This is the swivel pin of a robot cleaner's front caster. It stays fixed in the plastic fork and turns in the chassis.

Heights above the floor: the fork's roof is at 24.2 mm and its hub runs up to 31.95 mm, with a bore of 3.92 mm. The chassis socket above runs from 32 to 45 mm with a bore of 4.3 mm, and opens in a cone at each end, 1.4 mm long and 0.5 mm deep. A bought ring of 0.5 mm spring wire, 4.7 mm across when free, must ride on the pin and spring open in the upper cone. A firm pull by hand closes it and frees the caster for cleaning. The roller below the roof reaches 22 mm.

The fork's hub carries the vertical load. The pin takes up to 30 N sideways at the roller's axle, 11 mm above the floor. Wet floors are normal. We need 300,000 a year.

The sideways load sets the diameter. Where the socket's straight bore begins, 30 N on a 22.4 mm lever gives 672 N·mm. In a 4 mm shank that is 672/6.28 = 107 MPa, comfortable for low-carbon steel.

At this volume the pin is cold headed from wire and zinc plated against damp. The 4 mm shank presses into the 3.92 mm bore and turns freely in the 4.3 mm socket. A head of 6 mm, 1.2 mm thick, stops under the fork's roof and clears the roller.

The ring's groove is rolled, which needs no turning. It lies 20.1 to 20.9 mm above the head, which places the ring in the upper cone. Its bottom is 3.2 mm across, so the ring can close to 4.2 mm and pass the socket. The tip runs on 2 mm past the groove and is chamfered to lead in.

The model, in CadQuery:

```python
"""Caster stem. z = 0 is the underside of the fork's roof, 24.2 mm above the floor. Pressed into the fork up to its head. A grip ring in its groove springs open in the upper cone of the chassis' socket, and closes at a firm pull."""

import cadquery as cq

CASTER_SOCKET = 45
CASTER_D = 22
STEM_D = 4

FORK_ROOF = CASTER_D + 2.2
STEM_GROOVE = (STEM_D - 0.8, CASTER_SOCKET - 0.7 - FORK_ROOF, CASTER_SOCKET + 0.1 - FORK_ROOF)  # diameter, from, to
STEM_L = STEM_GROOVE[2] + 2
STEM_PROFILE = [(0, -1.2), (2.8, -1.2), (3, -1), (3, 0), (STEM_D / 2 + 0.15, 0), (STEM_D / 2, 0.15), (STEM_D / 2, STEM_L - 0.8), (STEM_D / 2 - 0.5, STEM_L), (0, STEM_L)]

groove_d, low, high = STEM_GROOVE
groove = (
    cq.Workplane("XY", origin=(0, 0, low))
    .circle((STEM_D + 1) / 2)
    .circle(groove_d / 2)
    .extrude(high - low)
)

# A section in r and z, revolved about z.
stem = (
    cq.Workplane("XZ")
    .polyline(STEM_PROFILE)
    .close()
    .revolve(360, (0, 0, 0), (0, 1, 0))
    .cut(groove)
)

result = stem
```
